Design the through shaft of a gear reducer that drives a belt pulley at each end. Positions are from the middle of the shaft.

- A bevel gear, bore 45 with a 14 mm keyway, has its hub from 0 to +47. The mesh pushes it towards plus.
- Two taper bearing cones, bore 40 and 19 wide, have their wide faces at ±47. The gear's hub bears on the plus one. A 1 mm shim lies beyond each bearing.
- Seal lips for a 40 mm shaft run between 76 and 84 on each side.
- Fixed plates with 44 mm bores end at ±105, and the heads of their M12 screws stand out to ±117, from 86 mm off the axis outwards; the pulleys must stay clear of both.
- Pulleys: bore 35, 58 long, middles at ±141, 10 mm keys, each held by an M12 screw.
- Each belt pulls 2.5 kN at its pulley's middle. Peak torque is 485 Nm, possibly all through one end, at up to 200 rpm.
- Quantity: 2,000 a year.

Everything slides on from the ends, so the diameters fall outwards from a 50 mm collar: 45 for the gear, 40 for bearings and seals, 35 for the pulleys. The collar runs from -47 to 0 and stops the gear on one side and a bearing on the other.

The weakest section is the pulley keyseat, which leaves about a 30 mm round. There 485 Nm gives 91 MPa of shear and 2.5 kN at 25 mm gives 24 MPa of bending, 160 MPa combined. Quenched and tempered 42CrMo4 carries that with a wide margin. The shaft is turned from bar, and its seats are ground.

The gear seat is 0.04 mm over size for a shrink fit, backed by a 14 x 9 x 40 key. The seal tracks are 0.05 mm under size, so the bearings pass them freely. The pulley shoulders lie at ±112, 7 mm outside the plates, but the plates' screw heads reach 5 mm further out than that. A pulley up to 170 mm across turns inside the heads; a larger one needs its inner face cut back by 7 mm outside that diameter.

Each end has an M12 thread 28 deep. The pulleys reach out to ±170. If the shaft ended flush with them, a washer under the screw would stop on the shaft and couldn't clamp the pulley, so the shaft ends 1 mm short of that, at ±169.

The model, in OpenSCAD:

```openscad
// Output shaft.

$fn = 96;

eps = 0.01;

K6 = 0.01;  // the seats of ball bearings, and shaft ends, stand this much over size
CONE_FIT = 0.02;  // m6: the seats of tapered roller bearings stand this much over size
SHRINK = 0.04;  // interference of shrunk and pressed seats in steel
TRACK_UNDER = 0.05;  // h11: the track of a lip seal is this much under size, so that bearings pass it freely
LEAD = 0.8;  // lead-in chamfer
PITCH = 1.75;  // M12
CORE_DRILL = 10.2;
OUTPUT_BEARING = [40, 68, 19, 14.5];  // 32008
OUTPUT_BEARING_AT = 47;
OUTPUT_SEAL = [40, 62, 8];
// diameter and k6 fit of a DIN 748 shaft end, with its shoulder outside the cheek plate;
// 1 mm shorter than that standard's 58 and than the pulley, so that the end screw's washer clamps the pulley
OUTPUT_END_D = 35;
OUTPUT_END_L = 57;
OUTPUT_END = 169;
OUTPUT_COLLAR = 50;
BEVEL_SEAT = 45;
SHIM = [55.1, 67.9, 1];  // DIN 988, behind the sliding cups; picked by thickness to set backlash and preload
BEVEL_KEY = [14, 9, 40, 5.5];  // DIN 6885 A: width, height, length, depth
OUTPUT_KEY = [10, 8, 50, 5];
BEVEL_KEY_AT = 23;
OUTPUT_KEY_AT = 141;

// The chamfer where step k meets its neighbour; none where the neighbour is larger.
function lead_in(steps, k, other) =
    other < 0 || other >= len(steps)
        ? LEAD
        : max(0, min(LEAD, 0.6 * (steps[k][0] - steps[other][0]) / 2));

// The [radius, z] line of steps [diameter, from, to], with a lead-in on every edge that stands out.
function stepped(steps) = [
    for (k = [0 : len(steps) - 1])
        let (
            r = steps[k][0] / 2,
            start = steps[k][1],
            end = steps[k][2],
            a = lead_in(steps, k, k - 1),
            b = lead_in(steps, k, k + 1)
        )
        each concat(
            a > 0 ? [[r - a, start], [r, start + a]] : [[r, start]],
            b > 0 ? [[r, end - b], [r - b, end]] : [[r, end]]
        )
];

// Revolves a [radius, z] line, closed along the axis.
module turned(outer) {
    rotate_extrude()
        polygon(concat(outer, [[0, outer[len(outer) - 1][1]], [0, outer[0][1]]]));
}

// A hole down from z = 0.
module drilled(d, depth) {
    translate([0, 0, -depth])
        cylinder(d = d, h = depth + eps);
}

module tapped(d, depth) {
    drilled(d, depth);
    drilled(CORE_DRILL, depth + 2.5 * PITCH);
}

// A DIN 6885 seat on the +X side of a shaft along Z.
module keyseat(key, shaft_d, at) {
    width = key[0];
    height = key[1];
    length = key[2];
    depth = key[3];
    translate([shaft_d / 2 - depth, 0, at])
        rotate([0, 90, 0])
            linear_extrude(height)
                hull()
                    for (way = [1, -1])
                        translate([way * (length - width) / 2, 0])
                            circle(d = width);
}

CENTRE_THREAD = 28;
BEVEL_HUB_L = OUTPUT_BEARING_AT;
CUP_BACK = OUTPUT_BEARING_AT + OUTPUT_BEARING[2];
OUTPUT_SHOULDER = OUTPUT_END - OUTPUT_END_L;
CUP_FLOOR = CUP_BACK + SHIM[2];
OUTPUT_STEPS = [
    [OUTPUT_END_D + K6, -OUTPUT_END, -OUTPUT_SHOULDER],
    [OUTPUT_SEAL[0] - TRACK_UNDER, -OUTPUT_SHOULDER, -CUP_FLOOR],
    [OUTPUT_BEARING[0] + CONE_FIT, -CUP_FLOOR, -BEVEL_HUB_L],
    [OUTPUT_COLLAR, -BEVEL_HUB_L, 0],
    [BEVEL_SEAT + SHRINK, 0, BEVEL_HUB_L - 1],
    [OUTPUT_BEARING[0] + CONE_FIT, BEVEL_HUB_L - 1, CUP_FLOOR],
    [OUTPUT_SEAL[0] - TRACK_UNDER, CUP_FLOOR, OUTPUT_SHOULDER],
    [OUTPUT_END_D + K6, OUTPUT_SHOULDER, OUTPUT_END]
];

difference() {
    turned(stepped(OUTPUT_STEPS));
    keyseat(BEVEL_KEY, BEVEL_SEAT, BEVEL_KEY_AT);
    for (way = [1, -1]) {
        keyseat(OUTPUT_KEY, OUTPUT_END_D, way * OUTPUT_KEY_AT);
        rotate([way > 0 ? 0 : 180, 0, 0])
            translate([0, 0, OUTPUT_END])
                tapped(12, CENTRE_THREAD);
    }
}
```
